- Holds the video antenna at the tail of a racing quadcopter that flies nose-down by about 40 degrees. The antenna should stand roughly upright then.
- Datum: underside of the top deck, midway between the two rear posts; x forward, z up, mm.
- Posts: hexagonal, 5 mm across flats, at y = ±15.
- Deck: 1.5 mm thick, with a straight rear edge at x = 4, about 15 mm wide. Holder and deck must lift off together.
- Antenna: 7.5 mm in diameter, 15 mm long, rounded head, with a 1.1 mm lead from its foot running forward under the deck. It must be replaceable.
- A radio module hangs under the deck from x = 7 forward.
- Power wires pass below, up to z = -11.1.
- Propellers turn more than 20 mm from the centreline. Tail-first crashes happen. 300 craft are built a year.

Because the craft flies nose-down, the socket leans back 42 degrees. That slanted bore, together with collars and a groove, would be awkward to machine, so the holder is printed in PA12 powder.

A 4.5 mm thick bridge joins two slit collars that spring over the posts. A shoulder in the middle has a 1.8 mm groove for the deck's edge, so the holder hangs on the deck and comes away with it. The bridge's underside at z = -11 just clears the power wires.

The antenna drops into a 7.8 mm bore and sits 1 mm below the rim. Two slits free a tongue 5 mm wide and 10 mm long, whose barb reaches 0.45 mm over the antenna's head. A 3.5 mm hole continues below: a rod pushed up it drives the antenna out. A slot leads the cable forward.

The model, in build123d:

```python
"""Antenna holder. A bridge between the rear posts, hung on the deck's edge, and a leaning socket for the video antenna.
The origin lies 39 mm forward of the brief's datum and 11 mm below it."""

from build123d import *

LOW = (Align.CENTER, Align.CENTER, Align.MIN)
HIGH = (Align.CENTER, Align.CENTER, Align.MAX)
STRAP_T = 1
BATTERY_H = 28
BASE_T = 2
ARM_T = 5
PLATE_T = 1.5
PAD_T = 4
POST_L = 23
BASE_Z = STRAP_T + BATTERY_H + PAD_T
ARM_Z = BASE_Z + BASE_T
ARM_TOP = ARM_Z + ARM_T
MID_TOP = ARM_TOP + PLATE_T
DECK_Z = MID_TOP + POST_L
DECK_TOP = DECK_Z + PLATE_T
REAR_POST = (-39, 15)
DECK_REAR = -35
COLLAR_R = 4.3
PRINT_PLAY = 0.3  # more than the print's scatter
COLLAR_BORE, COLLAR_SLIT, SLIT_HEADING = 5.5, 0.8, 150
HOLDER_Z, HOLDER_T, HOLDER_TOP, HOLDER_LEAN = DECK_Z - 11, 4.5, (-53.5, 0, DECK_TOP + 8), 42
HOLDER_W, HOLDER_D, HOLDER_L = 19, 10.5, 25
SHOULDER_L, SHOULDER_W, LIP_T, LIP_REACH = 8.5, 15, 1.3, 2  # the shoulder's groove takes the deck's edge
ANTENNA_Y, ANTENNA_D, ANTENNA_L, ANTENNA_SUNK, COAX_WAY = -3.7, 7.5, 15, 1, 3.5
TONGUE_W, TONGUE_L, BARB = 5, 10, 0.45  # springs over the antenna's head


def rounded(corners, radius=0):
    """A face through corners (x, y), each with its own radius or the common one."""
    with BuildSketch(mode=Mode.PRIVATE) as sketch:
        Polygon(*[c[:2] for c in corners], align=None)
        for x, y, *own in corners:
            if r := own[0] if own else radius:
                fillet(sketch.vertices().sort_by_distance((x, y, 0))[0], r)
    return sketch.sketch


def collar_bores(post, height):
    """Bores of both collars, each with a lead-in and a slit toward the tail."""
    with BuildPart(mode=Mode.PRIVATE) as bores:
        with BuildSketch():
            with Locations(post):
                Circle(COLLAR_BORE / 2)
                with PolarLocations(COLLAR_R / 2, 1, SLIT_HEADING):
                    Rectangle(COLLAR_R + 0.2, COLLAR_SLIT)
        extrude(amount=height)
        with Locations(post):
            Cone(COLLAR_BORE / 2 + 0.5, COLLAR_BORE / 2 - 0.3, 1.6, align=LOW)
        mirror(about=Plane.XZ)
    return bores.part


top = Plane(Location((HOLDER_TOP[0], 0, HOLDER_TOP[2] - HOLDER_Z), (0, -HOLDER_LEAN, 0)))
seat = Plane(top.location * Pos(0, ANTENNA_Y))
deck, front, bore, floor = DECK_Z - HOLDER_Z, DECK_REAR + LIP_REACH, (ANTENNA_D + PRINT_PLAY) / 2, ANTENNA_SUNK + ANTENNA_L
with BuildPart() as part:
    with BuildSketch(top):
        RectangleRounded(HOLDER_D, HOLDER_W, 2.5)
        with Locations((HOLDER_D / 2 + 0.6, 1.2), (-HOLDER_D / 2 - 0.6, 1.2)):
            Circle(1.4, mode=Mode.SUBTRACT)  # flutes beside the bore
    extrude(amount=-HOLDER_L)
    split(bisect_by=Plane.XY, keep=Keep.TOP)
    split(bisect_by=Plane.YZ.offset(front), keep=Keep.BOTTOM)
    with BuildSketch():
        with Locations((REAR_POST[0], 0)):
            SlotCenterToCenter(2 * REAR_POST[1], 2 * COLLAR_R, rotation=90)
    extrude(amount=HOLDER_T)
    with BuildSketch(Plane.XZ):
        lip = deck + PLATE_T + PRINT_PLAY + LIP_T
        add(rounded([(front, 0), (front, lip, 1), (front - SHOULDER_L, lip), (front - SHOULDER_L, 0)]))
    extrude(amount=SHOULDER_W / 2, both=True)
    with Locations((DECK_REAR - PRINT_PLAY, 0, deck - PRINT_PLAY / 2)):
        Box(2 * LIP_REACH, HOLDER_W, PLATE_T + PRINT_PLAY, align=(Align.MIN, Align.CENTER, Align.MIN), mode=Mode.SUBTRACT)
    add(collar_bores(REAR_POST, HOLDER_T), mode=Mode.SUBTRACT)
    with Locations(seat):
        Cylinder(bore, floor, align=HIGH, mode=Mode.SUBTRACT)
        Cylinder(COAX_WAY / 2, 2 * HOLDER_L, align=HIGH, mode=Mode.SUBTRACT)  # a rod pushes the antenna out
    with Locations((seat.from_local_coords((0, 0, -floor)).X + 2, ANTENNA_Y, 0)):
        Box(HOLDER_D + 2, COAX_WAY - 0.5, deck - 3.5, align=(Align.MIN, Align.CENTER, Align.MIN), mode=Mode.SUBTRACT)  # way for its lead
    with BuildSketch(seat):
        with Locations((-bore, 0)), GridLocations(0, TONGUE_W + COLLAR_SLIT, 1, 2):
            Rectangle(HOLDER_D / 2 + 1, COLLAR_SLIT)
    extrude(amount=-TONGUE_L, mode=Mode.SUBTRACT)
    with BuildSketch(Plane(seat.location * Rot(90, 0, 0))):
        Polygon((-bore - 0.3, -ANTENNA_SUNK - 2), (BARB - ANTENNA_D / 2, -ANTENNA_SUNK - 0.6), (-bore - 0.3, 0), align=None)
    extrude(amount=1, both=True)

result = part.part
```
